On a heavy transporter, oil must pass between a suspension strut and its valve block. Both ports are fixed to the same frame and do not move against each other.

Datum: the seat in the strut's fitting, with the axis pointing out of it.

- Both ends enter cutting-ring fittings for 18 mm tube, 15 mm deep. Each nut is 18 mm long and must slide back for assembly.
- The valve block is bolted on after the pipe, and slides onto the pipe's end along its axis.
- The valve's seat lies 147 mm further along, 300 mm to the side and 221 mm lower. Its axis is parallel, and the line enters it travelling the same way.
- On the way down the line passes a window in a plate that lies 101 to 126 mm below the datum. The window's edges are 200 mm to the side and 107 mm along.
- The design pressure is 160 bar; flow reaches 55 L/min for moments.
- Road dirt and rain reach it.
- Eighty are needed a year.

Since nothing moves between the ports, a rigid steel pipe does the job, with no hose to age or burst. The fittings fix 18 mm outside. A 2 mm wall leaves a 14 mm bore: 55 L/min runs at 6 m/s, and 160 bar gives 16 x 7/2 = 56 MPa in the wall, low for mild steel.

The sideways step and the drop are taken together by one sloping leg, 373 mm between corners. The whole pipe then lies in one plane and needs only two 90° bends, both at 36 mm radius, twice the diameter. The slope passes the window's lower side edge with 8 mm to spare.

That leg crosses 72 mm from the datum, 26 mm clear of the window's far edge. It leaves 21 and 24 mm of straight pipe outside the nuts, so both can slide back.

Seamless hydraulic tube is bent, deburred and zinc plated against the weather.

The part in OpenSCAD (millimetres):

```openscad
// Strut pipe. The origin is the seat in the strut's fitting. Both ends run along z, the one out of that fitting, the other into the valve; x runs down the slope.

$fn = 96;

DECK_Z = 680;
DECK_T = 5;
CHANNEL_H = 230;
TOP_Z = DECK_Z - DECK_T;
CHANNEL_Z = TOP_Z - CHANNEL_H;
SET_X = 600;  // the steering axes
SET_Y = 1950;
END_BEAM_Y = 2450;
PAD_T = 25;
FACED = 2;
PAD_Z = TOP_Z - PAD_T;
MOUNT_T = 28;
PIPE_SLOT = [30, 24];
MOUNT_Z = PAD_Z + FACED - MOUNT_T;
ACCUMULATOR_X = 300;
STRUT_VALVE = [130, 70, 100];
STRUT_PORTS = [30, 72];
NIPPLE_L = 254;
NIPPLE_FROM = 17;
NIPPLE_IN = 13;
UNION_L = 50;
VALVE_UNION_L = 40;
PIPE_D = 18;
PIPE_WALL = 2;
PIPE_BEND = 36;
PIPE_IN = 15;
PIPE_DROP_Y = 365;
PIPE_Z = MOUNT_Z + PIPE_SLOT[1] / 2;
UNION_Y = NIPPLE_FROM + NIPPLE_L - NIPPLE_IN;
PIPE_FROM = UNION_Y + UNION_L - PIPE_IN;
PIPE_TO = END_BEAM_Y - SET_Y - STRUT_VALVE[1] / 2 - VALVE_UNION_L + PIPE_IN;
PIPE_DROP = [SET_X - ACCUMULATOR_X, PIPE_Z - CHANNEL_Z + STRUT_PORTS[0]];

drop = norm(PIPE_DROP);
first = PIPE_DROP_Y - PIPE_FROM;
last = PIPE_TO - PIPE_FROM;
eps = 0.01;

// a quarter bend about the origin, from +x to +y
module bend(r) {
    rotate_extrude(angle = 90)
        translate([PIPE_BEND, 0])
            circle(r);
}

// a round bar along the pipe's line, longer by over at both ends
module run(r, over = 0) {
    translate([0, 0, -over])
        cylinder(r = r, h = first - PIPE_BEND + over + eps);
    translate([PIPE_BEND - eps, 0, first])
        rotate([0, 90, 0])
            cylinder(r = r, h = drop - 2 * PIPE_BEND + 2 * eps);
    translate([drop, 0, first + PIPE_BEND - eps])
        cylinder(r = r, h = last - first - PIPE_BEND + over + eps);

    rotate([90, 0, 0]) {
        translate([PIPE_BEND, first - PIPE_BEND])
            rotate(90)
                bend(r);
        translate([drop - PIPE_BEND, first + PIPE_BEND])
            rotate(-90)
                bend(r);
    }
}

difference() {
    run(PIPE_D / 2);
    run(PIPE_D / 2 - PIPE_WALL, over = 1);
}
```
